Parcels ride on a belt deck at the top of a robot. A guard trims each long side of the deck, covers the sensors there and holds a light. Zero is the belt's top, the deck's middle, and the inner face of the metal side plate; depth counts outward.

- Side plate: 4 mm thick, reaching 23.9 mm above the belt. M3 screws come through it from inside at x -275.7, -12.7 and 275.7, height 12. It takes the parcels' push; the guard sees only knocks.
- Sensors on the plate at x -263, 0 and 263, height 12, reach depth 12.
- Light bar: 260 x 13 mm with round ends, centred at height -30.5, seen from outside.
- Fascia below: 600 mm long, 26 mm deep. The joint runs at height -3, dipping to -40 between x ±128, with slopes out to ±189.
- Keep below height 30. The guard comes off for service.
- 1,600 a year.

A long thin shell with a dipped edge, a light window and screw points, 1,600 times a year, suits injection moulding. ABS takes knocks and holds its shape over 600 mm. The wall is 2.5 mm, and the top and ends draft 1.5° outward from the side plate, so the mould opens in that one direction without slides.

The shell is 26 mm deep to lie flush with the fascia and rises to 27 mm, covering the plate's upper edge. Its ends have 10 mm chamfers. Inside, 23.5 mm of depth clears the sensors. The lower edge follows the joint line and keeps its half of a small gap.

The window is 260.4 x 13.4 mm, which leaves about 2.4 mm of wall below it. Three bosses, 7 mm across, reach back to the side plate and stand on it, so tightening the screws does not bend the face. They take heat-set M3 inserts, because the guard comes off for service and threads cut in ABS would wear.

CAD program (build123d, mm):

```python
"""Guard. It is drawn face up: x runs along the deck, y is the height above the belt, and z the depth outward."""

import functools
import math
from build123d import *

DECK_X = 300
DECK_Y = 240
PLATE_Y = 214
SIDE_DEPTH, SHELL_WALL, SHELL_DRAFT, END_CHAMFER = DECK_Y - PLATE_Y, 2.5, 1.5, 10
GUARD_TOP, SEAM, DIP, DIP_X, SEAM_GAP = 27, -3, -40, (128, 189), 0.4
DECK_LOW, DECK_END_LOW, KINK_X = -88, -70, 228
BAR_LENGTH, BAR_HEIGHT, BAR_Y = 260, 13, -30.5
BEAM_X = (-263, 0, 263)
BEAM_Y = 12
SENSOR_PITCH = 25.4
SENSOR_WAYS = (1, 1, -1)
INSERT_D = 4
SENSOR_SCREWS, GUARD_SCREWS = ([(x + side * way * SENSOR_PITCH / 2, BEAM_Y) for x, way in zip(BEAM_X, SENSOR_WAYS)] for side in (1, -1))
PLATE_T = 4


def turned(*profile):
    """A body of revolution about z from (diameter, z) corners."""
    with BuildPart() as part:
        with BuildSketch(Plane.XZ):
            with BuildLine():
                Polyline(*[(d / 2, z) for d, z in profile], close=True)
            make_face()
        revolve(axis=Axis.Z)
    return part.part


def mirrored(half):
    """Points from the left end to the right one, given those right of the middle from the inside out."""
    return [(-x, y) for x, y in half[::-1]] + list(half)


def deck_outline(inset):
    """A side of the deck, guard and fascia together."""
    with BuildSketch() as outline:
        Polygon(*mirrored([(KINK_X, DECK_LOW), (DECK_X, DECK_END_LOW), (DECK_X, GUARD_TOP)]), align=None)
        fillet(outline.vertices().group_by(Axis.Y)[0], 60)
        fillet([v for v in outline.vertices() if abs(v.X) > DECK_X - 1], 10)
        if inset:
            offset(amount=-inset)
    return outline.sketch


@functools.cache
def side_form(wall):
    """Guard and fascia as one body with chamfered ends; with a wall, the room inside."""
    top, reach = SIDE_DEPTH - wall, DECK_X - END_CHAMFER + SIDE_DEPTH - wall * math.sqrt(2)
    with BuildPart() as part:
        extrude(deck_outline(wall), amount=top, taper=SHELL_DRAFT)
        fillet(part.edges().group_by(Axis.Z)[-1], 3.5 - wall)
        with BuildSketch(Plane.XZ):
            Polygon(*mirrored([(reach, 0), (reach - 2 * top, 2 * top)]), align=None)
        extrude(amount=100, both=True, mode=Mode.INTERSECT)
    return part.part


def above_seam(shift):
    """All that lies above the dipped line between guard and fascia, its edge drafted toward the piece that keeps it."""
    sections = []
    for z, rise in ((0, shift), (SIDE_DEPTH + 1, shift * 4)):
        with BuildSketch(Plane.XY.offset(z)) as section:
            Polygon(*mirrored([(DIP_X[0], DIP + rise), (DIP_X[1], SEAM + rise), (DECK_X + 5, SEAM + rise), (DECK_X + 5, GUARD_TOP + 5)]), align=None)
        sections.append(section.sketch)
    with BuildPart() as part:
        loft(sections, ruled=True)
    return part.part


inside = SIDE_DEPTH - SHELL_WALL
with BuildPart() as part:
    add(side_form(0))
    add(side_form(SHELL_WALL), mode=Mode.SUBTRACT)
    add(above_seam(SEAM_GAP / 4), mode=Mode.INTERSECT)
    with BuildSketch(Plane.XY.offset(inside)):
        with Locations((0, BAR_Y)):
            SlotOverall(BAR_LENGTH + 0.4, BAR_HEIGHT + 0.4)
    extrude(amount=SHELL_WALL, mode=Mode.SUBTRACT)
    with Locations(*GUARD_SCREWS):  # bosses for heat-set inserts stand on the side plate
        add(turned((0, inside), (INSERT_D - 0.35, inside), (INSERT_D, PLATE_T), (7, PLATE_T), (7.4, inside + 1), (0, inside + 1)))

result = part.part
```
